In a spring-applied motor brake, this piece joins the friction disc to the shaft. Take z = 0 on the rotor's end ring, plus toward the brake.

- Shaft: a 31.5 mm collar, its edge chamfered 0.3 mm, stops the hub at z = 25. The seat is 29.02 mm from z = 12 to 25 and 28 mm below that. Key 8 x 7 x 20 mm, 4 mm deep in the shaft, centred at z = 13.
- Friction disc: 30 straight-flanked internal teeth, 54.3 mm inside and 58.3 mm outside, from z = 21.3 to 25.8. It slides on from the z = 0 side by hand and must float.
- A fixed plate with a 60 mm bore surrounds the hub from z = 18.5 to 21.3.
- The stator's winding supports, 54.4 mm inside, reach up to z = 4.5.
- Holding torque 8.6 N m, with reversing shocks.
- 6,000 a year.

Thirty outside teeth and a keyway would take long to cut, but a powder press forms them in one stroke. So the hub is pressed and sintered steel, hardened against the disc's rattle, and only its bore is ground.

The load on the teeth is small: 8.6 N m at 28 mm is 307 N, or 10 N a tooth. They are therefore only 6 mm long, at the collar end, where the disc runs. The rest is a 44 mm boss that passes inside the winding supports and reaches back to the rotor's end ring. At 58 mm the teeth clear the fixed plate by 1 mm all round.

The teeth are chamfered over 1 mm on the side from which the disc comes, so it finds them by hand. The 29 mm bore grips the shaft by 0.02 mm on its last 13 mm, and the key takes the torque. A 0.7 mm chamfer opens the bore at the collar end.

The model, in CadQuery:

```python
"""Brake hub. z = 0 is the end of the boss; more is the stock in the bore as it is sintered. The teeth are chamfered on the side that the disc comes from."""

from math import cos, radians, sin
import cadquery as cq

stack_z = -30  # front face of the rotor's sheets; like rotor_front_z and hub_z, it counts from the collar's face
ring_t = 5
rotor_front_z = stack_z + ring_t
spline_teeth = 30
spline_tip = 58
spline_root = 54
spline_lead = 1
hub_z, hub_bore, hub_boss_d, hub_teeth_l, hub_edge = 0, 29, 44, 6, 0.7
hub_l = hub_z - rotor_front_z
hub_key = (8, 7, 20, 4)


def polar(r, angle):
    return r * cos(radians(angle)), r * sin(radians(angle))


def every(count, start=0):
    return [start + k * 360 / count for k in range(count)]


def spline():
    """Straight-flanked teeth at about 30 degrees."""
    step = 360 / spline_teeth
    tooth = [(spline_root / 2, -0.36 * step), (spline_tip / 2, -0.14 * step)]
    tooth += [(r, -w) for r, w in tooth[::-1]]
    return cq.Workplane("XY").polyline([polar(r, a + w) for a in every(spline_teeth) for r, w in tooth]).close()


def keyed_bore(d, key, length, more=0):
    """A bore with the keyway for a key; more is the stock that is left in it."""
    wide, high, _, depth = key
    keyway = (
        cq.Workplane("XY")
        .box(d / 2 + high - depth + 0.3, wide + 0.04, length, centered=(False, True, False))
        .edges("|Z and >X")
        .fillet(wide / 20)
    )
    return cq.Workplane("XY").circle(d / 2 - more).extrude(length).union(keyway)


more = 0

bore, tip, step_z = hub_bore / 2, spline_tip / 2, hub_l - hub_teeth_l
turned = (
    cq.Workplane("XZ")
    .polyline([(0, 0), (hub_boss_d / 2, 0), (hub_boss_d / 2, step_z), (spline_root / 2 - 0.3, step_z), (tip - 0.3, step_z + spline_lead), (tip + 1, step_z + spline_lead),
               (tip + 1, hub_l), (bore + hub_edge, hub_l), (bore + 0.1, hub_l - hub_edge), (0, hub_l - hub_edge)])
    .close()
    .revolve(360, (0, 0, 0), (0, 1, 0))
)
hub = spline().extrude(hub_l).intersect(turned).cut(keyed_bore(hub_bore, hub_key, hub_l, more))

result = hub
```
